A foot tray rolls 25 degrees each way about a lengthwise axis, and at the heel it needs a journal that runs in a flanged polymer bush, 10 mm in bore and 5 mm long. The journal stands on the flat face of a boss on the tray, which has an M5 thread on the axis, and the bush begins 2.5 mm behind that face; the tray is located at its other end, and since both frames are welded, the bush may sit up to 2.5 mm nearer or further. The leg puts 85 N on this end, and up to 160 N in a spasm, the machine is wiped with disinfectant, and 200 journals are needed a year.

Since the tray is located elsewhere, this end must carry weight and hold nothing lengthwise. So the pin is a plain sleeve without a flange. It is 10 mm long: the bush's 5 mm plus 2.5 mm at each end, so the bush runs on its full length, save for the 0.3 mm chamfer that it overlaps when it sits at either limit.

The diameter is 9.8 mm in a 10 mm bore. That is loose for a bearing, but the two welded frames never line up exactly, and the play lets the pin stand slightly askew without binding. At a slow 25 degrees each way it does no harm.

A 5.3 mm hole takes one M5 screw, which clamps the sleeve to the boss. With the bush at its furthest, 160 N acts 7.5 mm out and bends the sleeve with about 14 MPa; the bush, bearing on 4.7 mm there, sees 3.4 MPa.

Turned from 303 bar, it stays smooth against the polymer and doesn't rust under the daily wiping.

The part in build123d (millimetres):

```python
"""Heel pin."""

from build123d import *

LEAD = 0.3
BUSH_L = 5
PIN_BORE = 5.3
ROLL_PIN_D, HEEL_FLOAT = 9.8, 2.5  # the toe pin locates the tray and the heel pin floats each way, for the scatter of the weldments
HEEL_PIN_L = BUSH_L + 2 * HEEL_FLOAT


def outline(points, radius=0):
    """A polygon, with its corners rounded."""
    with BuildSketch() as sketch:
        with BuildLine():
            Polyline(points, close=True)
        make_face()
        if radius:
            fillet(sketch.vertices(), radius)
    return sketch.sketch


def half_section(points):
    """The (radius, z) outline of a turned piece."""
    return Plane.XZ * outline(points)


def ring_section(bore, d, z0, z1, edge=LEAD):
    return half_section([(bore / 2, z0), (d / 2 - edge, z0), (d / 2, z0 + edge), (d / 2, z1 - edge), (d / 2 - edge, z1), (bore / 2, z1)])


with BuildPart() as pin:
    revolve(ring_section(PIN_BORE, ROLL_PIN_D, 0, HEEL_PIN_L), Axis.Z)

result = pin.part
```
